The robot's wheels are made as two halves that meet at mid-width. You do the inner one; the outer follows your rim and spokes. Twenty a year.

Datum: the joint plane and the axis; inward is toward the robot. The wheel is 175 mm over the tread and runs in an 80 mm path. The hub is a hexagon, 22 mm across flats. It ends in a shoulder 4.5 mm inward of the joint, and from there a 12 mm threaded nose goes on outward to the wheel nut. A fixed bearing housing, 43 mm in diameter, ends 15.5 mm inward of the joint and mustn't be touched. Two 4 x 16 mm pins line the halves up, half their length in each.

The drive gives up to 8 N m, and one wheel may carry 123 N. It runs on loose soil, wet or dry.

Parting the wheel at mid-width gives each half a flat face to print on, so no supports are needed. I use PETG, which stands wet soil.

The hub's hexagon enters a socket 22.3 mm across flats and 10 mm deep, in a 40 mm boss. At 8 N m each flat takes about 320 N on half its length, roughly 5 MPa on average and 10 MPa at the corners. Under the shoulder, 4.5 mm of plastic is left for the nut to clamp. The boss ends 14.5 mm inward, 1 mm short of the bearing housing.

The web is 5 mm thick in this half, with five oval windows that leave spokes about 26 mm wide at the narrowest. The spokes flare into a 3 mm rim, 27.5 mm wide, so a full wheel is 55 mm wide and fits the path. Chevron ribs 1.5 mm high grip the soil.

The pin holes sit in the flared ends of two spokes, at 80 mm radius. They aren't opposite each other, so the halves go together only one way.

The part in CadQuery (millimetres):

```python
"""Inner wheel half."""

import math
import cadquery as cq


def sin(angle):
    return math.sin(math.radians(angle))


def cos(angle):
    return math.cos(math.radians(angle))


WHEEL_D = 175
WHEEL_W = 55
RIM_T, WEB_T, WEB_BLEND = 3, 10, 10
TREAD_H, TREAD_W, TREAD_RIBS, TREAD_SWEEP = 1.5, 7, 24, 18
SPOKES, WINDOW_AT, WINDOW_LONG, WINDOW_WIDE = 5, 74, 36, 27.5
NAVE_D = 64
BOSS_D, SOCKET_DEPTH, HUB_SEAT = 40, 10, -4.5  # hexagon socket
DOWEL_D, DOWEL_L, DOWEL_AT = 4, 16, 80  # in the ends of two spokes
DOWELS = [(DOWEL_AT * cos(k * 180 / SPOKES), DOWEL_AT * sin(k * 180 / SPOKES)) for k in (1, 5)]
HUB_AF = 22
NOSE_D = 12

# The wheel is parted at the middle of its web, so that its inner and outer half print flat without supports
tyre, half, web = WHEEL_D / 2 - TREAD_H, WHEEL_W / 2, WEB_T / 2
rim, boss = tyre - RIM_T, HUB_SEAT - SOCKET_DEPTH
flare, spoke_end = rim - WEB_BLEND, WEB_BLEND + 1

chevron = [(0, 0), (-TREAD_W, 0), (TREAD_SWEEP - TREAD_W, -half), (TREAD_SWEEP, -half)]
tread = (
    cq.Workplane("XY")
    .circle(WHEEL_D / 2)
    .circle(tyre - 1)
    .extrude(-half)
    .rotate((0, 0, 0), (0, 0, 1), 180)
)
rib = (
    cq.Workplane("YZ", origin=(rim - 2, 0, 0))
    .polyline(chevron)
    .close()
    .extrude(2 * RIM_T + 2)
    .intersect(tread)
)

disc = (
    cq.Workplane("XZ")
    .polyline([
        (0, boss), (BOSS_D / 2, boss), (NAVE_D / 2, -web), (flare, -web),
        (flare + spoke_end, -web - spoke_end), (flare + spoke_end, 0), (0, 0),
    ])
    .close()
    .revolve(360, (0, 0), (0, 1))
)
windows = (
    cq.Workplane("XY")
    .polarArray(WINDOW_AT, 0, 360, SPOKES)
    .ellipse(WINDOW_LONG, WINDOW_WIDE)
    .extrude(-half)
)
wheel = disc.cut(windows).union(cq.Workplane("XY").circle(tyre).circle(rim).extrude(-half))
for k in range(TREAD_RIBS):
    wheel = wheel.union(rib.rotate((0, 0, 0), (0, 0, 1), 2 + k * 360 / TREAD_RIBS))

dowel_holes = (
    cq.Workplane("XY")
    .pushPoints(DOWELS)
    .circle((DOWEL_D + 0.2) / 2)
    .extrude(-(DOWEL_L / 2 + 0.4))
)
socket = (
    cq.Workplane("XY", origin=(0, 0, HUB_SEAT))
    .polygon(6, (HUB_AF + 0.3) / cos(30))
    .extrude(-SOCKET_DEPTH)
)
nose = cq.Workplane("XY", origin=(0, 0, boss)).circle((NOSE_D + 0.4) / 2).extrude(WHEEL_W)

result = wheel.cut(dowel_holes).cut(socket).cut(nose)
```
